- Cools the switching chip of a television's power supply; one per set, 60,000 a year.
- Datum: the chip's mounting face and the top of the horizontal circuit board, in mm.
- Chip: 10 wide, upright, fixed by one 3 mm screw 19 above the board.
- Board: holes for two 3 mm screws from below, 19 either side of the chip's centre and 3 behind the mounting face. The board's edge is 36 to one side.
- A mains cord's holder stands 34 behind the mounting face.
- Heat: an estimated 11 W at full load on the lowest mains voltage.
- Air round it: 55 °C, rising slowly, no fan.
- The mounting face must stay below 115 °C.
- It must hold the chip steady during soldering and transport.

With no fan, I want upright fins with room for air to rise between them. A sawn length of 6063 aluminium extrusion gives that at low cost. The section is 50 mm wide and 23 mm deep, with six fins 2.5 mm thick and 7 mm gaps.

The length comes from the heat. The section's outline measures 316 mm, so 150 mm of it has 0.047 m² of surface. At 5 W/m²K, 11 W raises it 46 K, to about 101 °C. A 100 mm length would rise 70 K and pass the 115 °C limit.

The base is 6 mm thick, enough for the two board screws to enter its end in 2.5 mm holes, 10 mm deep. The chip's hole goes through the base in the middle gap, so the drill meets no fin. With 23 mm of depth, the fins stay 11 mm short of the cord's holder.

The part in CadQuery (millimetres):

```python
"""Supply heat sink."""

import cadquery as cq

SUPPLY_SINK = (6, 150)
SINK_BASE, SINK_DEEP, FIN_T, FIN_PITCH = 6, 23, 2.5, 9.5
SINK_HOLE = 2.5
SINK_HOLE_DEEP = 10
SINK_SCREW_X = 19
CHIP_HOLE_Z = 19


def sink_width(fins):
    return (fins - 1) * FIN_PITCH + FIN_T


def make_heat_sink(fins, height):
    return (
        cq.Workplane("XY")
        .rect(sink_width(fins), SINK_BASE, centered=(True, False))
        .extrude(height)
        .rarray(FIN_PITCH, 1, fins, 1)
        .rect(FIN_T, SINK_DEEP, centered=(True, False))
        .extrude(height)
        .edges("|Z")
        .fillet(0.6)
        .pushPoints(sink_screws())
        .circle(SINK_HOLE / 2)
        .cutBlind(SINK_HOLE_DEEP)
        .copyWorkplane(cq.Workplane("XZ"))
        .center(0, CHIP_HOLE_Z)
        .circle(SINK_HOLE / 2)
        .cutBlind(-SINK_BASE)
    )


def sink_screws():
    return [(x, SINK_BASE / 2) for x in (-SINK_SCREW_X, SINK_SCREW_X)]


result = make_heat_sink(*SUPPLY_SINK)
```
